- Job: holds a rover's stereo camera head above its deck and hides the leads.
- Datum: the lower end's seat. The upper seat is 316 mm above.
- End fittings: square plugs, 25.8 mm wide and 20 long, enter from both ends. Each has an M3 thread across it, left to right, 10 mm from the seat.
- Leads: one for each camera, leaving left and right, and one for the servos, leaving to the rear. Their plugs are 11 mm across. They should leave close below the upper fitting, so that the panning head has slack.
- Load: a hand pulling with 50 N at lens height, about 400 mm up. The pictures must not shake.
- Outdoors in dust and sun.
- Two a year.

Stock square tube fits the plugs and needs only a saw and a drill. I choose 30 x 30 x 2 mm in 6063-T6; its 26 mm inside leaves the plugs 0.1 mm a side.

A 50 N pull makes 20 N m at the foot. With a section modulus of 1,960 mm³ that is 10 MPa, and the top moves about 0.4 mm. Stiffness is ample, and a 2 mm wall is also just enough for an M3 countersink, which is 1.45 mm deep.

Three 14 mm holes, left, right and rear, let the plugs through with room for a rubber sleeve. They lie 34 mm below the top, so their edges stay 7 mm clear of the upper plug. The tube is sawn to 316 mm and anodised black.

The model, in build123d:

```python
"""Mast."""

from build123d import *

MAST = 30
MAST_WALL = 2
MAST_L = 316
MAST_PLUG = 20
CLEAR = {2: 2.4, 2.5: 2.9, 3: 3.4, 4: 4.5, 5: 5.5, 6: 6.6}  # clearance holes, ISO 273 medium
SUNK_SEAT = {2: 4.4, 2.5: 5.5, 3: 6.3, 4: 9.4}  # countersinks, ISO 15065
ON_BASE = (Align.CENTER, Align.CENTER, Align.MIN)
X = Vector(1, 0, 0)
Y = Vector(0, 1, 0)


def holes(mouths, along, d, depth, sink=0):
    """Holes that start at the mouths and run along a direction; sink is the diameter of a 90 degree countersink."""
    with Locations(*[Plane(origin=m, z_dir=along) for m in mouths]):
        Cylinder(d / 2, depth, align=ON_BASE, mode=Mode.SUBTRACT)
        if sink:
            Cone(sink / 2, d / 2, (sink - d) / 2, align=ON_BASE, mode=Mode.SUBTRACT)


def sunk_holes(mouths, along, screw, depth, deeper=0):
    holes(mouths, along, CLEAR[screw], depth, SUNK_SEAT[screw] + 2 * deeper)


MAST_SCREW_Z = MAST_PLUG / 2
MAST_LEAD_Z = MAST_L - 34
BUSH_BORE = 14

with BuildPart() as mast:
    Box(MAST, MAST, MAST_L, align=ON_BASE)
    Box(MAST - 2 * MAST_WALL, MAST - 2 * MAST_WALL, MAST_L, align=ON_BASE, mode=Mode.SUBTRACT)
    for s in (-1, 1):
        sunk_holes([(s * MAST / 2, 0, z) for z in (MAST_SCREW_Z, MAST_L - MAST_SCREW_Z)], X * -s, 3, MAST_WALL)
        holes([(s * MAST / 2, 0, MAST_LEAD_Z)], X * -s, BUSH_BORE, MAST_WALL)
    holes([(0, MAST / 2, MAST_LEAD_Z)], -Y, BUSH_BORE, MAST_WALL)

result = mast.part
```
